- Use: holds a small gauge cartridge over a V notch, so that a robot joint can be set to zero. The notch is on a link that turns past the fixed link's end.
- Datum: the cartridge's axis and the face of a cast pad on the fixed link.
- Pad: 24 mm wide, at least from 53 to 84 mm beside the cartridge's axis, with two M6 threads at 60 and 75 mm.
- Turning link: its notched surface lies 8 mm below the pad's face, 138 mm from the joint's axis at one joint and 117 mm at the other. The arm lies along that axis.
- Cartridge: M12 thread, 12 mm long under its shoulder. The end of its thread must stand 2 mm off the turning link; the point of the drawn-in plunger reaches 1 mm further.
- Load: a light spring plunger, and a spanner when the cartridge is screwed in.
- Open to spray and scale.
- Two joints per robot use it: 1,200 a year.

The cartridge sets the thickness. The end of its thread must be 2 mm off a surface 8 mm below the pad, so 6 mm below the pad; with 12 mm under the shoulder, the arm has to be 6 mm thick. That leaves 8 mm of air between arm and notch, and gives the M12 thread more than three turns, enough for a part that carries only a plunger's spring.

A flat strip does the rest: 95 × 24 mm, as wide as the pad, with 6 mm corner radii. It is laser-cut from 6 mm S235, tapped, tumbled and painted.

Two 6.6 mm holes lie in line with the cartridge. With one screw the spanner could swing the arm and shift the zero; the second, 15 mm further out, stops that once both are tight. The holes don't place the arm, though: with 0.3 mm of play all round the screws, it can lie up to 2.7 mm aside at the cartridge, which is 1.1° of one joint and 1.3° of the other. So arm and cartridge are tightened first, and only then is the joint's true zero measured and its offset from the notch stored; this is done again whenever either has been loosened. Since the strip is symmetrical about its long axis and flat, the same piece serves both joints.

The model, in CadQuery:

```python
"""Gauge arm. The origin lies on the cartridge's axis, in the face under its shoulder; the pad's face is at z = -6, and the arm runs toward -x."""

import cadquery as cq

CLEARANCE = {3: 3.4, 4: 4.5, 6: 6.6, 8: 9, 10: 11, 12: 13.5, 14: 15.5, 16: 17.5, 24: 25}

GAUGE_THREAD = 12
GAUGE_ARM, GAUGE_ARM_T = (-83, 12, -12, 12, 6), 6  # u0, u1, v0, v1, corner radius
GAUGE_ARM_BOLTS, GAUGE_ARM_BOLT_SIZE = [(-60, 0), (-75, 0)], 6

u0, u1, v0, v1, radius = GAUGE_ARM

arm = (
    cq.Workplane("XY")
    .box(u1 - u0, v1 - v0, GAUGE_ARM_T, centered=False)
    .translate((u0, v0, -GAUGE_ARM_T))
    .edges("|Z")
    .fillet(radius)
    .faces(">Z")
    .workplane(origin=(0, 0, 0))
    .pushPoints(GAUGE_ARM_BOLTS)
    .hole(CLEARANCE[GAUGE_ARM_BOLT_SIZE])
    .faces(">Z")
    .workplane(origin=(0, 0, 0))
    .hole(GAUGE_THREAD)
)

result = arm
```
